A USB lead powers a cardboard head, and sooner or later the head will hang from it. Your part must keep that pull off the plug.

The lead is 4 mm thick and runs level along the inside of the back wall, which is flat, bare board. Take the end of the plug's grip as datum. There the lead's middle is 15 mm off the board, and it comes down to lie on it. It then has to cross to a hole in the side wall, 73 mm from the datum and 25 mm out from the lead's line on the wall. So a pull also tries to lift the lead off the board.

Design for 5 N along the lead. The board is only 3 mm thick, so nothing may pass through it. It must be possible to fit the part by hand through the open bottom. One a year, indoors.

With nothing allowed through the board, the hold has to come from adhesive, spread wide. I lay duct tape over the lead, with a foot 15 mm wide on each side. The arch between them is 4 mm wide and high, to follow the lead.

The piece is 24 mm long along the lead, half a roll's width. That leaves about 23 mm before it for the lead to come down, and 26 mm after it to cross to the hole. The feet give 2 x 15 x 24 = 720 mm², so 5 N in shear is only 0.007 MPa.

Peel is the harder case. The lead leaves at about 44°, so some 3.5 N lifts the tape, over two fold lines of 24 mm: about 0.07 N/mm if they shared it evenly. They don't, for the lift comes at the end where the lead leaves. Even a stiff lead, tilting about the tape's other end, puts three times the mean there: about 0.22 N/mm. I still expect cloth tape to hold a short pull on bare board, but with far less to spare. It needs a pull test, with the lead drawn off at 44° and the head then left hanging, as does the lead's slip under the arch. The blank is cut flat and pressed down over the lead.

CAD program (CadQuery, mm):

```python
"""Cable tape.

The origin is on the board under the lead's middle, at the tape's plug end, 23 mm from the brief's datum.
x runs across the lead, y off the board, and z along the lead toward the hole.
"""

import cadquery as cq

TAPE = 0.3
TAPE_WIDE = 48
USB_CABLE = 4
HOLD_FOOT = 15
HOLD_WIDE = TAPE_WIDE / 2


def arch(half, top, foot):
    return [(-half, foot), (-half, top), (half, top), (half, foot)]


def hold(cable, high, wide, thickness=TAPE):
    """Over leads that lie on a wall, with a foot on each side."""
    x, y, top = (cable + thickness) / 2, thickness / 2, high + thickness / 2
    radius = min(high / 3, 0.5)

    def side(offset):
        """One side of the folded sheet, off its middle line."""
        foot = y + offset
        return [(-x - HOLD_FOOT, foot), *arch(x + offset, top + offset, foot), (x + HOLD_FOOT, foot)]

    def at_fold(edge):
        return abs(edge.Center().x) < x + thickness

    def inside_fold(edge):
        return y < edge.Center().y < top

    return (
        cq.Workplane("XY")
        .polyline(side(thickness / 2) + side(-thickness / 2)[::-1])
        .close()
        .extrude(wide)
        .edges("|Z")
        .filter(lambda e: at_fold(e) and inside_fold(e))
        .fillet(radius - thickness / 2)
        .edges("|Z")
        .filter(lambda e: at_fold(e) and not inside_fold(e))
        .fillet(radius + thickness / 2)
    )


result = hold(USB_CABLE, USB_CABLE, HOLD_WIDE)
```
